This piece screens one pair of steered wheels on an indoor painting robot from feet, hoses and drips. Measured from the robot's centre on the floor (x toward that end, z up), it screws to two flanges whose outer faces stand at y = ±373.5, with M4 threads at x = 160, z = 180 and 355. A hatch on each side ends at x = 138, and each wheel sweeps a 135 mm radius about x = 315, y = ±205. In one corner a 60 mm square scanner body with 12 mm rounded edges sits at 45° about x = 443, y = -328; it looks out between z = 85 and 105, while ultrasonic sensors look out above z = 416. Stiffening strips 2 mm thick will be welded along the upper and lower edges. The whole base may measure 1,000 by 770 mm, and 200 pieces are needed a year.

The skirt only has to take knocks, so it is 1.5 mm DC01, laser-cut as one strip and bent into a U with two rolled corners. No press tool is needed, and there is no seam at the corners where it gets hit.

The two sensor levels set its height. The sheet runs from z = 110 to 410; with the strips it ends at 108 and 412, which leaves 3 mm over the scanner's view and 4 mm under the ultrasonic sensors. The 108 mm below it stay open: the toe of a shoe or a hose on the floor still gets under and can reach a wheel, and a lower skirt would blind the scanner. So the skirt alone doesn't keep feet safe: the robot's safety scanners must stop it before a foot reaches the skirt, and hoses on the floor must be kept out of its way.

Its sides lie on the flanges, so the outside is 750 mm wide. The end face stands at x = 490, which leaves about 8 mm between the sheet and the scanner's body. The corners have a 55 mm outside radius, which still clears that body by about 7 mm.

The ends stop at x = 141, 3 mm short of the hatches. Four 4.5 mm holes take the M4 screws, so the skirt pulls straight off toward the end when a wheel needs work.

The part in CadQuery (millimetres):

```python
"""Skirt."""

import cadquery as cq

CLEAR = {3: 3.4, 4: 4.5, 5: 5.5, 6: 6.6, 8: 9, 10: 11, 12: 13.5}
LENGTH, WIDTH = 980, 750
HALF_L, HALF_W = LENGTH / 2, WIDTH / 2
SHEET = 1.5  # the skirt's thickness
SKIRT_Z, SKIRT_TOP, SKIRT_R, RIM_T = 110, 412, 55, 2
SKIRT_SCREW_X, SKIRT_SCREW_Z = 160, (180, 355)
BAY = 139


def skirt_screws():
    return [(SKIRT_SCREW_X, z) for z in SKIRT_SCREW_Z]


r, start = SKIRT_R - SHEET, BAY + 2
height = SKIRT_TOP - RIM_T - SKIRT_Z

outside = (
    cq.Workplane("XY", origin=(start, 0, SKIRT_Z))
    .box(HALF_L - start, WIDTH, height, centered=(False, True, False))
    .edges("|Z and >X")
    .fillet(SKIRT_R)
)
inside = (
    cq.Workplane("XY", origin=(start, 0, SKIRT_Z))
    .box(HALF_L - SHEET - start, WIDTH - 2 * SHEET, height, centered=(False, True, False))
    .edges("|Z and >X")
    .fillet(r)
)
screw_holes = (
    cq.Workplane("XZ")
    .pushPoints(skirt_screws())
    .circle(CLEAR[4] / 2)
    .extrude(WIDTH, both=True)
)

result = outside.cut(inside).cut(screw_holes)
```
